Round the tube block of a heated shaker, this part catches spills, drains them onto an apron 0.85 to 1.45 mm below the block's underside, carries the lid and serves as the grip for lifting the block (6.5 N). From the centre of that underside, it rests 4 mm up on aluminium ledges at x = ±54 to ±63 mm, beside the block's 108 x 85 mm body, on M3 screws at (±58.5, 0) mm in steel sleeves 4.5 mm across and 2.5 mm long, and clears 7 mm screw heads at (±58.5, ±22) mm. The lid, 124.1 mm wide and reaching y = -47 mm at its lower edge, rests 9.5 mm up, is opened from the front and turns on 3 x 24 mm pins at y = 54, z = 24 mm, in two leaves 13 mm wide at x = ±40 mm with 1.5 mm each side for a brake ring; open, the leaves land 4 mm below the pins; 1,000 a year, at up to 100 °C.

Polycarbonate keeps its shape beside a block at 100 °C, and moulding gives rim, floor and hinge lugs in one piece.

The rim is a hollow fold, open underneath, with walls of 2.5 mm. That makes it stiff and easy to grip, and lets the mould open in a straight line. The lid stands inside it with 1.3 mm at the front and sides, so its drips fall into the tray. Two ribs 3 mm high carry its front edge, and a notch 39 mm wide and 10 mm deep lets a finger reach it.

The floor opening is 109 x 89 mm. It fits the block closely at the ends but leaves 2 mm in front and behind as drains.

Over 80 K, from 20 to 100 °C, the tray grows 117 x 42 x 10⁻⁶ x 80 = 0.39 mm more than the aluminium between its two screws. One hole is therefore a slot with 0.6 mm each way.

Each pair of lugs stands 16 mm apart, for leaf and rings. Their pin holes are drilled in line after moulding, which saves slides. The rim runs 5 mm behind the pins, where the open leaves land.

The part in build123d (millimetres):

```python
"""Tray."""

import math
from build123d import *

DRAFT = 2
BLOCK_W = 108
BLOCK_D = 85
LEDGE_T = 4
BLOCK_HOLES = (117, 44)
TRAY_W, TRAY_D, TRAY_H, TRAY_R, TRAY_WALL, TRAY_WELL, TRAY_FOOT = 147, 118, 20, 7, 2.5, (127, 97), 0.5
TRAY_ROOT_R = 1.2  # inside the corners where walls meet
SLEEVE_D = 4.5  # sleeves take the tray screws' load off the plastic
NOTCH_W, NOTCH_H, NOTCH_R = 39, 10, 6
LID_Z = 9.5
LEAF_X = 40
LEAF_W = 13
HINGE_Y = 54
HINGE_UP = 4
KNUCKLE_R = 3.5
LUG_T = 4
PIN_D = 3
RING_GAP = 1.5
HINGE_Z = TRAY_H + HINGE_UP


def tan(degrees):
    return math.tan(math.radians(degrees))


def drafted(width, depth, radius, z, height, draft, floor_r=0):
    """A rounded block from z, which narrows by the draft along its height; floor_r rounds its lower edge."""
    with BuildPart() as block:
        with BuildSketch(Plane.XY.offset(z)):
            RectangleRounded(width, depth, radius)
        extrude(amount=abs(height), dir=(0, 0, math.copysign(1, height)), taper=draft)
        if floor_r:
            fillet(block.faces().sort_by(Axis.Z)[0].edges(), floor_r)
    return block.part


def finger_notch(grow=0):
    with BuildPart() as cut:
        with BuildSketch(Plane.XZ.offset(TRAY_WELL[1] / 2 - 2)) as side:
            x, low = NOTCH_W / 2 + grow, TRAY_H - NOTCH_H - grow
            top = x + NOTCH_H * tan(3)
            half = [(x, low), (top, TRAY_H - grow), (top + 2 * NOTCH_R, TRAY_H - grow), (top + 2 * NOTCH_R, TRAY_H + 2)]
            Polygon(*half, *[(-u, v) for u, v in reversed(half)], align=None)
            fillet(side.vertices().filter_by_position(Axis.X, -top - 1, top + 1).group_by(Axis.Y)[-1], NOTCH_R - grow)
            if grow:
                fillet(side.vertices().group_by(Axis.Y)[0], grow)
        extrude(amount=20)
    return cut.part


def tray_room():
    """The hollow under the tray, and inside its rim."""
    w, flare = 2 * TRAY_WALL, 2 * (TRAY_H + TRAY_WALL) * tan(DRAFT)
    with BuildPart() as room:
        add(drafted(TRAY_W - w + flare, TRAY_D - w + flare, TRAY_R - TRAY_WALL, -TRAY_WALL, TRAY_H, DRAFT))
        add(drafted(TRAY_WELL[0] + w - 0.5, TRAY_WELL[1] + w - 0.5, 1.5 + TRAY_WALL, LEDGE_T, TRAY_H, -1, TRAY_ROOT_R + TRAY_WALL), mode=Mode.SUBTRACT)
        add(finger_notch(TRAY_WALL), mode=Mode.SUBTRACT)
        fillet(room.edges().filter_by(Axis.X).group_by(Axis.Z)[-1], TRAY_ROOT_R)
    return room.part


def tray_body():
    flare = 2 * (TRAY_H + TRAY_FOOT) * tan(DRAFT)
    with BuildPart() as body:
        add(drafted(TRAY_W + flare, TRAY_D + flare, TRAY_R, -TRAY_FOOT, TRAY_H + TRAY_FOOT, DRAFT))
        fillet(body.edges().group_by(Axis.Z)[-1], 1.2)
    return body.part


drilled_lugs = True

floor = LEDGE_T + TRAY_WALL
with BuildPart() as tray:
    add(tray_body())
    add(drafted(*TRAY_WELL, 1.5, TRAY_H, floor - TRAY_H, 1, TRAY_ROOT_R), mode=Mode.SUBTRACT)
    add(finger_notch(), mode=Mode.SUBTRACT)
    add(tray_room(), mode=Mode.SUBTRACT)
    with Locations([(x, -TRAY_WELL[1] / 2 + 1.3) for x in (-LEAF_X, LEAF_X)]):  # the lid rests on these ribs
        add(drafted(1.8, 4.6, 0.5, floor, LID_Z - floor, 1))
    with BuildSketch(Plane.XY.offset(LEDGE_T)):
        RectangleRounded(BLOCK_W + 1, BLOCK_D + 4, 0.5)  # the well drains onto the apron, before and behind the block
        with GridLocations(*BLOCK_HOLES, 2, 2):
            RectangleRounded(9, 9, 2)
        with Locations((-BLOCK_HOLES[0] / 2, 0)):
            Circle(SLEEVE_D / 2 + 0.1)
        with Locations((BLOCK_HOLES[0] / 2, 0)):  # a slot lets the hot tray grow
            SlotOverall(SLEEVE_D + 1.2, SLEEVE_D + 0.2)
    extrude(amount=TRAY_WALL + TRAY_ROOT_R, mode=Mode.SUBTRACT)
    with BuildPart():  # hinge lugs
        with BuildSketch(Plane.YZ):
            with Locations((HINGE_Y, TRAY_H)):
                Trapezoid(2 * KNUCKLE_R + 0.8, HINGE_UP + KNUCKLE_R, 87, align=(Align.CENTER, Align.MIN))
            fillet(vertices().group_by(Axis.Y)[-1], KNUCKLE_R - 0.3)
        extrude(amount=TRAY_W / 2, both=True)
        with Locations([(x + s * (LEAF_W / 2 + RING_GAP + LUG_T / 2), HINGE_Y) for x in (-LEAF_X, LEAF_X) for s in (-1, 1)]):
            lugs = add(drafted(LUG_T, 10, 0.5, TRAY_H, 10, 1), mode=Mode.PRIVATE)
        add(lugs, mode=Mode.INTERSECT)
    if drilled_lugs:
        with Locations((0, HINGE_Y, HINGE_Z)):
            Cylinder(PIN_D / 2 + 0.05, TRAY_W, rotation=(0, 90, 0), mode=Mode.SUBTRACT)

result = tray.part
```
